The pressure knob of a washer pump is moulded in glass-filled nylon and needs a hard-wearing thread in its hub, which is 23 mm across outside and has 20 mm of depth. It turns on a stainless M6 x 1 spindle that ends 16 mm above this piece's lower face at the highest setting, and is backed off by up to 10 turns. A thrust bearing of 6 mm bore and 19 mm outside presses up on the lower face with as much as 465 N, users twist the knob hard against its stop and pull on it, and spray reaches it; 20,000 are needed a year.

The thread is turned under load in the wet, so I choose brass, which neither rusts nor seizes on stainless. It is turned from 16 mm hexagon bar.

The lower 7 mm keep the hexagon, which passes the hand's torque to the nylon without relying on friction. Above it a round neck, 14.7 mm across and 6 mm long, is knurled and pressed in hot, so that the knob can't be pulled off.

The height of 13 mm is the hexagon's 7 mm and the neck's 6 mm together, within the hub's 20 mm. The adjustment doesn't set it: ten turns back, the spindle still reaches 16 - 10 = 6 mm into the thread, a full diameter, and a taller nut would gain nothing there. The lower face bears on the thrust bearing over 15.6 mm less the 6 mm hole, about 163 mm², so 465 N makes only 2.9 MPa.

The model, in FreeCAD:

```python
"""Knob nut. Its hexagon takes the knob's torque, and its knurled neck, pressed in hot, keeps the knob on."""

import math

import FreeCAD as App
import Part
from FreeCAD import Vector

NUT_H = 13
NUT_AF = 16
NUT_HEX = 7
NUT_KNURL = 14.7

r, flat = NUT_KNURL / 2, NUT_AF / 2 - 0.2
corner = NUT_AF / 2 / math.cos(math.radians(30))
points = [
    Vector(corner * math.cos(math.radians(a)), corner * math.sin(math.radians(a)), 0)
    for a in range(0, 360, 60)
]
hexagon = Part.Face(Part.makePolygon(points + points[:1])).extrude(Vector(0, 0, NUT_H))

profile = [
    Vector(x, 0, z)
    for x, z in [(3, 0), (flat, 0), (9.3, 0.9), (9.3, NUT_HEX), (r, NUT_HEX), (r, NUT_H - 0.8), (r - 0.4, NUT_H), (3, NUT_H)]
]
nut = (
    Part.Face(Part.makePolygon(profile + profile[:1]))
    .revolve(Vector(0, 0, 0), Vector(0, 0, 1), 360)
    .common(hexagon)
)

result = nut
Part.show(result)
```
